This floor carries the slide-in battery of a cart-moving robot and ties its two side walls together at the bottom. Datum: on the ground midway between the drive wheels, y to the rear, z up, in mm.

- Side walls: inner faces at x ±83, from y −172 to 296. Holes for 4.8 rivets at z 75, at y −160, −35, 35, 160 and 275.
- Battery: 20 kg, 145 wide, 320 long, front end at y −150, underside at z 59. It slides in from the rear, so nothing may stand up in its way.
- A charging pad hangs below, centred on y 273, on two M3 screws from underneath at x 0, y 258 and 288. Its two terminals and their leads need room upward from |x| 22 to 60, 12 wide.
- Nothing of the floor below z 50.
- Jolts of three times the battery's weight, 600 N.
- Dry indoor use; 300 a year.

The floor has to carry 600 N across 166 mm and offer upright faces to rivet to. One sheet with both edges bent up does both, so I laser-cut and bend it from 3 mm 5052.

Taken as a simple span, the load gives 600 × 166 / 8 = 12.5 N m. Over the battery's 320 mm length the section modulus is 480 mm³, so the stress is 26 MPa, far below this alloy's yield. Ten rivets share the load at 60 N each.

The flanges are 30 high, which puts the rivets 19 above the underside, clear of the bend. The 4 mm inside radius leaves 152 mm of flat, so the 145 mm battery stands on flat metal.

The pad's M3 threads are cut straight into the sheet: 3 mm holds six turns, and no nut stands in the battery's way. Two slots, 51 × 20, clear the terminals and leads.

CAD program (CadQuery, mm):

```python
"""Battery floor."""

import cadquery as cq

T, BEND_R = 3, 4
BEND = T + BEND_R
WALL_X = 83
WALL_STEP_Y = -172
WALL_Y1 = 303
FLOOR_Z = 56  # underside of battery floor
FLOOR_TOP = FLOOR_Z + T
LEG, RIVET_UP = 30, 19  # a riveted flange, and its rivets' distance from the corner
RIVET_HOLE = 5
FLOOR_RIVET_YS = (-160, -35, 35, 160, 275)
PAD_Y = 273
PAD_SCREW_Y = 15
CONTACT_X = 28
SIDES = (1, -1)  # left, right


def channel(z, y0, y1, rivets):
    """A floor between the side walls, its edges bent up."""
    inside = (
        cq.Workplane("XY", origin=(0, y0, z + T))
        .box(2 * (WALL_X - T), y1 - y0, LEG - T, centered=(True, False, False))
        .edges("|Y and <Z")
        .fillet(BEND_R)
    )
    rivet_holes = (
        cq.Workplane("YZ", origin=(-WALL_X, 0, 0))
        .pushPoints(rivets)
        .circle(RIVET_HOLE / 2)
        .extrude(2 * WALL_X)
    )
    return (
        cq.Workplane("XY", origin=(0, y0, z))
        .box(2 * WALL_X, y1 - y0, LEG, centered=(True, False, False))
        .edges("|Y and <Z")
        .fillet(BEND)
        .cut(inside)
        .cut(rivet_holes)
    )


def make_battery_floor():
    floor = channel(FLOOR_Z, WALL_STEP_Y, WALL_Y1 - BEND, [(y, FLOOR_Z + RIVET_UP) for y in FLOOR_RIVET_YS])
    screw_holes = (
        cq.Workplane("XY", origin=(0, PAD_Y, FLOOR_Z))
        .pushPoints([(0, way * PAD_SCREW_Y) for way in SIDES])
        .circle(3 / 2)
        .extrude(T)
    )
    x0, x1 = CONTACT_X - 10, WALL_X - 14
    contact_slots = (  # for a contact's terminal and lead
        cq.Workplane("XY", origin=(0, PAD_Y, FLOOR_Z))
        .pushPoints([(side * (x0 + x1) / 2, 0) for side in SIDES])
        .slot2D(x1 - x0, 20)
        .extrude(FLOOR_TOP - FLOOR_Z)
    )
    return floor.cut(screw_holes).cut(contact_slots)


result = make_battery_floor()
```
